Where a roller door turns from a cabinet's front to its left wall, its slats need a guide round the right angle. Datum: the point where the two straight slat lines would cross.

- Straight guides meet this part 53 mm from the datum on each line. Their groove is 7 mm wide and 7 mm deep, over a 5 mm floor.
- Slats pivot on each other every 20 mm. From the pivot line they reach 3.2 mm outward and 2 mm inward, with a 6.4 mm round at each pivot. A joint bends inward by 36 degrees at most.
- The stiff leading slat must run straight until 40 mm from the datum.
- Cabinet flanges stand 9.6 mm outside the front line and 12.8 mm outside the side line. Foam tape on the front one, 2 mm thick, is to be squeezed.
- The same part lies on the floor and, turned over, hangs under a shelf.
- Buffer may drip in. 600 a year.

The turn should be as gentle as the leading slat allows, and that slat needs a straight groove until 40 mm from the corner point. This sets the radius at 40 mm.

On that radius two slats bend by 2 x asin(10 / 40) = 29 degrees, inside their 36. At 30 mm they would need 39 degrees and jam. Between its pivots a slat cuts the corner by 40 - √(40² - 10²) = 1.27 mm. Its back then reaches 2 + 1.27 = 3.27 mm inward, and half of the 7 mm groove is 3.5 mm, so it passes.

The part is routed from acetal plate, which slides well and stands the wet. A curve needs no tooling this way.

A 4.6 mm rim outside the groove presses on the foam. The 11.4 mm land inside it takes one M4 screw near each end. The two legs mirror each other, so the piece also fits turned over.

The groove's ends flare by 1 mm a side, so a slat crossing the joint does not catch.

The model, in build123d:

```python
"""Corner track."""

from build123d import *

TURN_R = 40
TRACK_W, TRACK_H, TRACK_RIM, GROOVE, GROOVE_D, FLARE = 23, 12, 4.6, 7, 7, 1
TRACK_REACH = 53
TRACK_LAND = 9.5
CORNER_PATH = FilletPolyline((0, -TRACK_REACH), (0, 0), (TRACK_REACH, 0), radius=TURN_R)
CORNER_HOLES = [Pos(TRACK_LAND, 7 - TRACK_REACH), Pos(TRACK_REACH - 7, -TRACK_LAND)]
CUT = Mode.SUBTRACT


def pierce(places, d, reach=4):
    with Locations(*places):
        Cylinder(d / 2, 2 * reach, mode=CUT)


def groove(path):
    """Open and flared at both ends, so that drips run out and no slat catches at a joint."""
    with BuildSketch() as outline:
        trace(path, line_width=GROOVE)
        with Locations(path @ 0 - (path % 0) * GROOVE / 2, path @ 1 + (path % 1) * GROOVE / 2):
            RegularPolygon(GROOVE + FLARE, 4)
    return outline.sketch


path = CORNER_PATH
holes = CORNER_HOLES

with BuildPart() as strip:
    with BuildSketch():
        trace(path.offset_2d((TRACK_W - GROOVE) / 2 - TRACK_RIM, side=Side.RIGHT, closed=False), line_width=TRACK_W)
    extrude(amount=TRACK_H)
    with BuildSketch(Plane.XY.offset(TRACK_H)):
        add(groove(path))
    extrude(amount=-GROOVE_D, mode=CUT)
    chamfer(strip.edges().group_by(Axis.Z)[-1], FLARE)
    pierce(holes, 4, reach=TRACK_H)

result = strip.part
```
